Each side of a 39 kg robot has a rocking link that joins a driven wheel to a front caster. Twenty a year.

Datum: pivot axis, mm.
- Pivot: 12 mm pin, fixed in the link, between bush faces 15.6 apart.
- Wheel axis: 58 behind, level. Gearhead with 40 mm pilot, four M5 on a 52 circle; a bearing housing bolts through from the other side.
- Caster's shoe: seat 25 up; three M6 at 66, 79 and 92 ahead.
- The caster swivels 91 ahead and 45 inboard. Its wheel's top, level with the pivot, passes under the link.
- Rubber buffers, 25 across, faces 46 up, 35 ahead and 58 behind: they stop it at 8 degrees nose up and 1 down.
- A 10 mm cross bolt, 28 up and 108 behind, must keep the nose from rising when shot.
- Caster load: 190 N, 500 N in knocks.

Everything lies in one plane, so a flat plate does it: 15 mm 6061-T6, laser-cut, with the two bores and the shoe's seat machined afterwards. Fifteen fits between the bush faces and leaves 4.5 mm of metal each side of the M6 threads in its edge.

The nose is 24 mm deep, from the seat down to 1 mm above the caster's wheel. With the caster turned forward, 500 N acts 49 mm ahead of the last screw. Beside the tapped hole that gives 24.5 N m / (9 × 24²/6) = 28 MPa, and the caster's 45 mm offset adds about 20 MPa of shear; both are far below yield.

The top edge does the stopping. Ahead of the pivot it slopes by 8 degrees, so it meets the front buffer face to face. Above the wheel's axis a pad stands 1 mm under the rear buffer, which is 1 degree at 58 mm. Behind that axis a beak reaches over the cross bolt with 1.5 mm play. An M5 thread from below takes the pin's set screw.

The model, in build123d:

```python
"""Bogie link."""

import math
from build123d import *

WHEEL_D = 150
AXLE_Y = -45
AXLE_Z = WHEEL_D / 2
PIVOT_Y, PIVOT_Z = -103, AXLE_Z  # the drive wheels bear nearly half of the weight, on the level, on a ramp and under full braking
BOGIE_RANGE = (-8, 1)  # the nose rises over sills and ramps; the other way a buffer sets the body on the drive wheel, so that it stands on the full track
LINK_T = 15
LINK_TOP = 114
LINK_BELLY = 59
LINK_BOSS = 36
LINK_PAD = (13, 120)
LINK_NOSE, NOSE_H, NOSE_CHIN, NOSE_TAP, NOSE_RELIEF = -203, 24, -152, 12, 3  # its underside clears the swivelling caster as far back as its chin
LOCK_Z = 103
LOCK_BOLT = 10
LOCK_PLAY = 1.5
BEAK_END = 14
PILOT_D = 40
GEAR_PCD = 52
PIN_D = 12
BUFFER = (25, 10)
NOSE_PAD = 27
CASTER_H = 100
SHOE_HEEL = -161
SHOE_SCREWS = (-195, -182, -169)
CHASSIS_Z = 131
CLEAR = {3: 3.4, 4: 4.5, 5: 5.5, 6: 6.6, 8: 9}
X = Vector(1, 0, 0)
Y = Vector(0, 1, 0)
CUT = Mode.SUBTRACT


def polar(r, degrees):
    return r * math.cos(math.radians(degrees)), r * math.sin(math.radians(degrees))


GEAR_BOLTS = [polar(GEAR_PCD / 2, 45 + 90 * k) for k in range(4)]


def holes(points, d, plane=Plane.XY, depth=None):
    """Round holes along the plane's z: right through, or from the plane down to a depth."""
    with BuildSketch(plane) as sketch:
        with Locations(*points):
            Circle(d / 2)
    extrude(sketch.sketch, amount=depth or 400, dir=-plane.z_dir, both=not depth, mode=CUT)


def blind(points, d, depth, pilot, plane=Plane.XY):
    """Holes of diameter d on top of a deeper pilot hole that ends in the drill's point."""
    r, deep = pilot[0] / 2, pilot[1]
    with BuildSketch(Plane.XZ) as half:
        Polygon((0, 0), (0, -deep - 0.6 * r), (r, -deep), (r, -depth), (d / 2, -depth), (d / 2, 0), align=None)
    hole = Solid.revolve(half.sketch.face(), 360, Axis.Z)
    add([plane * Pos(*p) * hole for p in points], mode=CUT)


def tapped(points, d, depth, plane=Plane.XY):
    blind(points, d, depth, ({4: 3.3, 5: 4.2, 6: 5}[d], depth + 4), plane)


LINK_AXLE = (AXLE_Y - PIVOT_Y, AXLE_Z - PIVOT_Z)
LINK_SEAT = CASTER_H - PIVOT_Z


def link_outline(stock=0):
    """Seen along the pivot: x is the robot's y from the pivot, y the height above it. The stock lies on the shoe's seat."""
    nose, heel, beak = (y - PIVOT_Y for y in (LINK_NOSE, SHOE_HEEL, BEAK_END))
    top, belly, pad, catch = (z - PIVOT_Z for z in (LINK_TOP, LINK_BELLY, LINK_PAD[1], LOCK_Z + LOCK_BOLT / 2 + LOCK_PLAY))
    front, back, shoulder, chin = LINK_AXLE[0] - LINK_PAD[0], LINK_AXLE[0] + LINK_BOSS, heel + NOSE_RELIEF, LINK_SEAT - NOSE_H
    swing = math.radians(-BOGIE_RANGE[0])
    crest, brow = ((CHASSIS_Z - BUFFER[1] - PIVOT_Z) / math.cos(swing) + x * math.tan(swing) for x in (-NOSE_PAD, shoulder))
    with BuildSketch() as s:
        Polygon((nose, LINK_SEAT + stock), (nose, chin), (NOSE_CHIN - PIVOT_Y, chin), (belly, belly), (LINK_AXLE[0], belly), (back, 0), (back, catch), (beak, catch), (beak, pad),
                (front, pad), (front - pad + top, top), (crest - top - NOSE_PAD, top), (-NOSE_PAD, crest), (shoulder, brow), (shoulder, LINK_SEAT + stock), align=None)
        with Locations(LINK_AXLE):
            Circle(LINK_BOSS)
        fillet(s.vertices().filter_by(lambda v: nose + 1 < v.X < front and v.Y < chin + 1 or abs(v.X - back) < 0.1 and v.Y > 1), 8)
        fillet(s.vertices().filter_by(lambda v: v.X > beak - 1 or v.Y > top - 1 or v.X < nose + 1 and v.Y < chin + 1), 2)
        with Locations((heel, LINK_SEAT + NOSE_RELIEF)):  # lets the cutter run out, 1 mm below the seat; it rounds the corner only in a blank with 2 to 4 mm of stock
            SlotCenterToCenter(2, 2 * NOSE_RELIEF, rotation=90, mode=CUT)
    return s.face()


LINK_BOLTS = [(LINK_AXLE[0] + x, LINK_AXLE[1] + y) for x, y in GEAR_BOLTS]
LINK_CASTER = [y - PIVOT_Y for y in SHOE_SCREWS]
UNDER, ABOVE = Plane.XZ, Plane((0, 0, 0), X, Y)

with BuildPart() as p:
    extrude(link_outline(), amount=LINK_T / 2, both=True)
    holes([LINK_AXLE], PILOT_D)
    holes([(0, 0)], PIN_D)
    holes(LINK_BOLTS, CLEAR[5])
    tapped([(x, 0) for x in LINK_CASTER], 6, NOSE_TAP, ABOVE.offset(LINK_SEAT))
    holes([(0, 0)], 5, UNDER.offset(PIVOT_Z - LINK_BELLY), PIVOT_Z - LINK_BELLY)

result = p.part
```
